Stray field from a motor winding must be kept away from a magnetic encoder, 30 mm across, that turns a few millimetres behind it in a robot joint. The shield lies on the flat front of a bearing carrier, round a boss of 30 mm, and the winding, from 33 to 46 mm across, begins 1.3 mm ahead of that flat; a three-pin motor plug, 3 mm wide with round ends, passes through it on a radius of 18.6 mm from 142° to 198°, and may sit slightly off in angle. It carries no load, sees dry air, and is needed 1,500 times a year.

The part has to draw in magnetic field and fit a 1.3 mm gap. Electrical steel sheet of 0.35 mm does both and leaves 0.95 mm of air to the winding. It is laser cut, which needs no tool at 1,500 a year, and zinc plated against rust.

The ring is 47 mm outside, so it lies behind the winding's full width. The 30.4 mm bore drops over the boss with 0.2 mm all round, so the boss centres it for bonding.

One arc-shaped window, 4.4 mm wide, lets the plug through with 0.7 mm on each side. It spans 66° between its end centres against the plug's 56°, so the plug has 5° to spare each way. The rest stays closed, because every opening lets field through to the encoder.

The model, in OpenSCAD:

```openscad
// Magnetic shield.

$fn = 192;

PHASE_ANGLES = [142, 170, 198];
PHASE_R = 18.6;
VENT_ARC = 66;
SHIELD_D = 47;
SHIELD_BORE = 30.4;
SHIELD_T = 0.35;
SHIELD_WINDOW_W = 4.4;

eps = 0.01;

function polar(r, a) = r * [cos(a), sin(a)];

// A slot along an arc, with round ends centred on the ends of the arc.
module arc_slot(r, middle, arc, width) {
    steps = 48;
    start = middle - arc / 2;
    end = middle + arc / 2;
    polygon(concat(
        [for (i = [1 : steps - 1]) polar(r + width / 2, start + arc * i / steps)],
        [for (i = [0 : steps]) polar(r, end) + polar(width / 2, end + 180 * i / steps)],
        [for (i = [1 : steps - 1]) polar(r - width / 2, end - arc * i / steps)],
        [for (i = [0 : steps]) polar(r, start) + polar(width / 2, start + 180 + 180 * i / steps)]
    ));
}

// The opening for the motor plug: 10 degrees longer between its end centres, so the plug has 5 degrees to spare each way.
module shield_window() {
    arc_slot(PHASE_R, PHASE_ANGLES[1], VENT_ARC, SHIELD_WINDOW_W);
}

module shield() {
    difference() {
        cylinder(d = SHIELD_D, h = SHIELD_T);
        translate([0, 0, -eps])
            cylinder(d = SHIELD_BORE, h = SHIELD_T + 2 * eps);
        translate([0, 0, -eps])
            linear_extrude(height = SHIELD_T + 2 * eps)
                shield_window();
    }
}

shield();
```
